One structure holds four bought servos in an apple gripper's housing. Datum: front plate's front face, x = 0, and the central axis; mm.

- Servo cases 40.4 x 20 x 40, M4 ear holes 49.5 x 10. Outputs at x = -91.5 (up, down) and -27 (left, right), each 10.75 beside the axis; ear undersides 10 out. Flat leads, 5 x 1.25, leave the output end 16 inward of the ear undersides and need 11 there to fold back along the case.
- Three racks, all but the lower one, need backing against 84 N at stall. Their backs run 7.25 beside the axis, opposite the output, 25.5 to 30.5 out.
- Front plate at x = -4: M3 at ±17, ±17.
- Rear cover: four M3 at x = -136, 35.7 out, pulling about 215 N together.
- Round controller board at x = -134: four M2.5, 15.5 out.
- Cable duct against the underside, 20.75 below the axis; cables enter front centre, leave rear centre. It is held by a 2.9 thread-forming screw from below at x = -75.5, y = -17.8, and an M2.5 into the side face at y = -20.75, at x = -125.8, 17 below the axis.
- Surrounding tube: 80 bore.
- 10 a year.

Four servos, cable ways and nut pockets in one piece would need many milling set-ups, and ten a year do not repay a mould. I print it in PA12 powder, lying down, so that the layers run along the webs that take the pull between the ends.

The body is 41.5 mm square: each face lies 20.75 mm out, which is the servo's 10.75 mm offset plus half its width. Each bay is open on one side, so a servo slides in sideways with 0.15 mm at each end. Its ears enter slots, and pockets behind them keep the M4 nuts from turning.

Guides 9 mm long and 6 mm thick stand 0.3 mm behind the three racks and stop them climbing out of mesh. A 2.4 mm bulkhead, 79.4 mm across, centres the rear in the tube and carries the board's bosses and four posts. Plain holes there, in the front face and for the duct's M2.5 in the side face take heat-set inserts, since threads in nylon would wear with service. Only the duct's 2.9 screw forms its thread in the nylon; it comes out just to open the duct.

The part in CadQuery (millimetres):

```python
"""Servo frame. Three blocks on two flanged webs, and the bulkhead that carries the controller."""

import math
import cadquery as cq

PLAY = 0.25  # a side, where a printed face slides
SNUG = 0.15  # a side, where a printed face locates
LEAD_IN = 0.5
M4_CLEAR = 4.4
PILOT = 2.3
PLATE_D = 88
FRONT_FLOOR = 5
SERVO_L, SERVO_W, SERVO_UP, SERVO_DOWN, SERVO_NOSE = 40.4, 20, 10, 30, 10.1
SERVO_MID = SERVO_NOSE - SERVO_L / 2
SERVO_TAIL = SERVO_NOSE - SERVO_L
EARS_L, EAR_T, EAR_PITCH = 54.5, 2.5, (49.5, 10)
EAR_HOLES = [(SERVO_MID + i * EAR_PITCH[0] / 2, j * EAR_PITCH[1] / 2) for i in (-1, 1) for j in (-1, 1)]
SPLINE_FOOT = 13
LEAD_Z, LEAD_W, LEAD_T, LEAD_LOOP, LEAD_BEND = -16, 5, 1.25, 11, 4
SERVO_X = (-91.5, -27)  # the upper and lower servos at the rear, the left and right ones in front
SERVO_Y, SERVO_Z = -10.75, 10
FRAME_HALF = SERVO_W / 2 - SERVO_Y
FRAME_FRONT, FRAME_BACK, FRAME_SCREW_AT = -4, -130.6, 17
COLLAR_D, COLLAR_TOP, NUT_TOP, NUT_H, EAR_SCREW_L = 7, 12, -2, 5, 20
BULKHEAD_D, BULKHEAD_T, CABLE_HOLE, CABLE_HOLE_DEEP = 79.4, 2.4, 13, 3  # the hole opens into two nut pockets
POST_AT, POST_D, POST_FACE, BOARD_SCREW_AT = 35.7, 7.6, -136, 15.5
KEELS = [FRAME_HALF, 5.25, 7.25, FRAME_HALF]  # far edge of the flange on each web, behind its rack
KEEL_Y, KEEL_Z = -1.5, (20.4, 25)
FEET, FOOT_TIP, LEAD_WALL = [(KEEL_Y, 7.25), (-12.5, 17)], 1, 3  # gussets from the rear block to the posts
WELL_X, WELL_L, WELL_END, TAIL_WAY = -69, 4.6, 10, 3.4  # cable ways; the well opens into the rear servos' lead slots
DUCT_Y = -12
DUCT_W = 6
LID_SCREWS_X = (-75.5, -38)
LID_SCREW_Y = -17.8
TAB_X = -125.8
TAB_Z = -17
MODULE = 1
TEETH = 26
FACE_W = 5
PITCH_R = MODULE * TEETH / 2
HUB_H = 2.5
RACK_Z = SERVO_Z + SPLINE_FOOT + HUB_H
RACK_H = 6
RACK_Y = SERVO_Y + PITCH_R - MODULE + RACK_H / 2
GUIDE_Y, GUIDE_L, GUIDE_T = RACK_Y + RACK_H / 2 + 0.3, 9, 6  # backs a rack beside its pinion
COLUMN_BORE = 6.8
BOARD_HOLE = 2.7
CONTROLLER_X = FRAME_BACK - BULKHEAD_T - 1
RELIEF_AT, RELIEF_D, RELIEF_DEEP = 27.5, 17, 1.2  # in the bulkhead, under the headers' tails


def block(x, y, z):
    """A box between two values on each axis."""
    middle = (sum(x) / 2, sum(y) / 2, sum(z) / 2)
    return cq.Workplane(origin=middle).box(abs(x[1] - x[0]), abs(y[1] - y[0]), abs(z[1] - z[0]))


def turned(body, k):
    """The body after k quarter turns about the frame's axis."""
    return body.rotate((0, 0, 0), (1, 0, 0), 90 * k)


def servo_place(body, k):
    return turned(body.translate((SERVO_X[k % 2], SERVO_Y, SERVO_Z)), k)


def servo_bay():
    """The room of one servo, which slides in from its outer side, with the slots of its ears, nuts and lead."""
    across = (-2 * SERVO_W, SERVO_W / 2 + 0.1)
    bay = (
        block((SERVO_TAIL - SNUG, SERVO_NOSE + SNUG), across, (-2 * SERVO_DOWN, 2 * SERVO_UP))
        .union(block((SERVO_MID - EARS_L / 2 - PLAY, SERVO_MID + EARS_L / 2 + PLAY), across, (0, EAR_T + 0.2)))
        .union(block((0, SERVO_NOSE + LEAD_LOOP + LEAD_IN), (-SERVO_W, LEAD_T), (LEAD_Z - LEAD_W / 2 - PLAY, LEAD_Z + LEAD_W / 2 + PLAY)))
    )
    for x, y in EAR_HOLES:
        bay = bay.union(block((SERVO_MID, x + math.copysign(4.15, x)), (y - 3.6, y + 3.6), (NUT_TOP - NUT_H - 2 * SNUG, NUT_TOP)))
    screws = cq.Workplane(origin=(0, 0, COLLAR_TOP)).pushPoints(EAR_HOLES).circle(M4_CLEAR / 2).extrude(-EAR_SCREW_L - 0.8)
    return bay.union(screws)


half, back = FRAME_HALF, FRAME_BACK - BULKHEAD_T
rear_bay = SERVO_X[0] + SERVO_TAIL - SNUG
duct = (DUCT_Y - DUCT_W / 2, DUCT_Y + DUCT_W / 2)
front_plane = cq.Workplane("YZ", origin=(FRAME_FRONT, 0, 0))
back_plane = cq.Workplane("YZ", origin=(back, 0, 0))

frame = block((FRAME_BACK, FRAME_FRONT), (-half, half), (-half, half)).faces(">X").edges().chamfer(LEAD_IN)
bulkhead = (
    cq.Workplane("YZ", origin=(FRAME_BACK, 0, 0))
    .circle(BULKHEAD_D / 2)
    .extrude(-BULKHEAD_T)
    .faces("<X")
    .edges()
    .chamfer(LEAD_IN)
)
frame = frame.union(bulkhead)
for k, (near, far) in enumerate(2 * FEET):
    foot = (
        cq.Workplane("XZ", origin=(0, far, 0))
        .polyline([(FRAME_BACK, half), (rear_bay, half), (FRAME_BACK + FOOT_TIP, BULKHEAD_D / 2), (FRAME_BACK, BULKHEAD_D / 2)])
        .close()
        .extrude(far - near)
    )
    frame = frame.union(turned(foot, k))
frame = frame.intersect(cq.Workplane("YZ").circle(BULKHEAD_D / 2).extrude(back))

collars = cq.Workplane(origin=(0, 0, SERVO_UP)).pushPoints(EAR_HOLES).circle(COLLAR_D / 2).extrude(COLLAR_TOP - SERVO_UP)
for k in range(4):
    frame = frame.union(servo_place(collars, k))
bay = servo_bay()
for k in range(4):
    frame = frame.cut(servo_place(bay, k))

for k, edge in enumerate(KEELS):
    nose = SERVO_X[k % 2] + SERVO_NOSE + SNUG
    keel_x = (WELL_X - 4, -FRONT_FLOOR - 1) if k % 2 else (FRAME_BACK, WELL_X - WELL_L / 2)
    frame = frame.union(turned(block(keel_x, (KEEL_Y, edge), KEEL_Z), k))
    if k != 2:  # the duct backs the lower rack
        guide = block((nose, nose + GUIDE_L), (GUIDE_Y, GUIDE_Y + GUIDE_T), (half, RACK_Z + FACE_W))
        frame = frame.union(turned(guide, k))

frame = frame.cut(back_plane.polarArray(RELIEF_AT, 45, 360, 4).circle(RELIEF_D / 2).extrude(RELIEF_DEEP))

# posts for the rear cover, and bosses for the controller board
frame = frame.union(back_plane.polarArray(POST_AT, 0, 360, 4).circle(POST_D / 2).extrude(POST_FACE - back))
frame = (
    frame.copyWorkplane(cq.Workplane("ZY", origin=(POST_FACE, 0, 0)))
    .polarArray(POST_AT, 0, 360, 4)
    .hole(4, 6.5)
)
frame = frame.union(back_plane.polarArray(BOARD_SCREW_AT, 0, 360, 4).circle(3.2).extrude(CONTROLLER_X - back))
frame = (
    frame.copyWorkplane(cq.Workplane("ZY", origin=(CONTROLLER_X, 0, 0)))
    .polarArray(BOARD_SCREW_AT, 0, 360, 4)
    .cboreHole(BOARD_HOLE, 3.5, 4, 5.2)
)
frame = frame.copyWorkplane(front_plane).rarray(2 * FRAME_SCREW_AT, 2 * FRAME_SCREW_AT, 2, 2).hole(4, 4.8)

# cable ways: across the front face to the duct, down the middle block, and up the rear block to the bulkhead's hole
front_way = (
    front_plane.pushPoints([(DUCT_Y / 2, -half / 2)])
    .slot2D(math.hypot(DUCT_Y, half) + DUCT_W, DUCT_W, math.degrees(math.atan2(half, -DUCT_Y)))
    .extrude(-TAIL_WAY)
)
frame = frame.cut(front_way)
frame = frame.cut(cq.Workplane("YZ", origin=(FRAME_FRONT, 0, 0)).circle(COLUMN_BORE / 2).extrude(-TAIL_WAY))
frame = frame.cut(block((WELL_X - WELL_L / 2, WELL_X + WELL_L / 2), (duct[0], WELL_END), (-half, half)))
for k in (1, 3):
    bend = cq.Workplane(origin=(WELL_X + WELL_L / 2, -half, SERVO_Z + LEAD_Z)).box(WELL_L, LEAD_BEND + 1, LEAD_W + 2 * PLAY)
    frame = frame.cut(turned(bend, k))
frame = frame.cut(block((FRAME_BACK, rear_bay), (duct[0], -0.5), (-half, 0.5)))
lead = (SERVO_Z + LEAD_Z - LEAD_W / 2 - PLAY, SERVO_Z + LEAD_Z + LEAD_W / 2 + PLAY)
for k in (0, 2):
    frame = frame.cut(turned(block((FRAME_BACK + LEAD_WALL, rear_bay), (-PLATE_D / 2, 0.5), lead), k))
    frame = frame.cut(turned(block((FRAME_BACK, rear_bay), (-half / 2, 0.5), (lead[0], 0.5)), k))
frame = (
    frame.copyWorkplane(cq.Workplane("ZY", origin=(back, 0, 0)))
    .pushPoints([(0, 0)])
    .cboreHole(COLUMN_BORE, CABLE_HOLE, CABLE_HOLE_DEEP, rear_bay - back)
)

# blind holes for the duct's two screws
frame = (
    frame.copyWorkplane(cq.Workplane("XZ", origin=(TAB_X, -half, TAB_Z)))
    .pushPoints([(0, 0)])
    .hole(3.5, 4.3)
)
frame = (
    frame.copyWorkplane(cq.Workplane("YX", origin=(LID_SCREWS_X[0], LID_SCREW_Y, -half)))
    .pushPoints([(0, 0)])
    .hole(PILOT, 9.5)
)

result = frame
```
